Design the spindle that sets and shuts the flame of a butane torch. Distances run back from the face of its seat.

- Seat: acetal, 4.6 mm across, with a 1.00 ±0.03 mm bore that the press fit closes by 0.01 to 0.05 mm. The bore has a 0.3 mm lead-in and is 0.9 mm long behind it.
- Jet downstream: 0.20 mm. Flow should rise gradually.
- Body: 5 mm smooth bore to 7.2 mm; M6 × 0.5 thread from 8.4 to 16.5 mm; 8 mm mouth from 17.1 to 23.8 mm.
- Stop pin: 2 mm, crosswise, centred at 21.55 mm and 3.35 mm off the axis. It is fitted after the spindle.
- Knob: pressed on from 24.8 to 33.8 mm.
- At most three turns from shut to the stop; 0.3 N m at either end.
- No leak past it at 6 bar, wherever it stands.
- 300,000 a year.

A 0.20 mm jet has 0.031 mm² of area, which a 0.01 mm gap round a 1 mm needle already equals. So the needle tapers at 4° a side: one 0.5 mm turn adds only 0.035 mm of gap. Inside the shut bore it runs from 0.91 to 1.04 mm across, enough to be tight in every bore the seat can have.

A flat 4.2 mm shoulder does the shutting. Brass bar turns cleanly, and cutting needle, shoulder, groove and thread in one chucking keeps them concentric.

The groove is 3.35 mm across and 1.3 mm wide, for a 3.2 × 1 O-ring squeezed 17% in the 5 mm bore. It stays in smooth bore over the whole travel.

Behind the thread, a 7.5 mm collar meets the pin after 1.25 mm, which is 2.5 turns, so the spindle cannot come out. The 4.5 mm tail passes under the pin with 0.1 mm to spare. It is drawn plain and gets its knurl where the knob presses on.

CAD program (CadQuery, mm):

```python
"""Spindle, drawn shut. X runs back along its axis, and the face of its seat lies at X = 6.2."""

from math import radians, tan
import cadquery as cq

SEAT_X = 6.2
SEAT_BORE = 1
SEAT_LEAD_IN = 0.3
SPINDLE_D = 6
THREAD_END = 22.7
NEEDLE_ANGLE, NEEDLE_GRIP, NEEDLE_L, NEEDLE_POINT, SHUT_D = 4, 0.04, 0.9, 0.3, 4.2  # the taper meters in every bore that the mould and the seat's press fit leave, and is tight in it when shut
NEEDLE_TIP = SEAT_X - SEAT_LEAD_IN - NEEDLE_L - NEEDLE_POINT
LAND_D, LAND_X, GROOVE_X, GROOVE_D, GROOVE_W = 4.9, 9.8, 10.7, 3.35, 1.3
THREAD_X = 15.4
RELIEF_D = 5.2
STEM_D = 4.5
SPINDLE_END = 40
COLLAR_X, COLLAR_D, COLLAR_L = THREAD_END + GROOVE_W, 7.5, 1.5


def round_body(*points):
    """A solid of revolution through (station, radius) points; the outline closes along the axis."""
    points = [(points[0][0], 0), *points, (points[-1][0], 0)]
    return cq.Workplane("XZ").polyline(points).close().revolve(360, (0, 0, 0), (1, 0, 0))


def spindle_outline():
    """(x, radius) from the needle's point back: metering taper, the shoulder that shuts, seal groove, thread, and the collar that meets the stop pin."""
    slope, needle, land, thread, stem = tan(radians(NEEDLE_ANGLE)), (SEAT_BORE + NEEDLE_GRIP) / 2, LAND_D / 2, SPINDLE_D / 2, STEM_D / 2
    return [(NEEDLE_TIP, needle - slope * NEEDLE_L - NEEDLE_POINT), (NEEDLE_TIP + NEEDLE_POINT, needle - slope * NEEDLE_L), (SEAT_X, needle + slope * SEAT_LEAD_IN),
            (SEAT_X, SHUT_D / 2), (LAND_X - 0.6, SHUT_D / 2), (LAND_X, land),
            (GROOVE_X, land), (GROOVE_X, GROOVE_D / 2), (GROOVE_X + GROOVE_W, GROOVE_D / 2), (GROOVE_X + GROOVE_W, land), (THREAD_X, land), (THREAD_X + thread - land, thread),
            (THREAD_END, thread), (THREAD_END, RELIEF_D / 2), (COLLAR_X, RELIEF_D / 2), (COLLAR_X, COLLAR_D / 2),
            (COLLAR_X + COLLAR_L, COLLAR_D / 2), (COLLAR_X + COLLAR_L, stem), (SPINDLE_END - 0.4, stem), (SPINDLE_END, stem - 0.4)]


result = round_body(*spindle_outline())
```
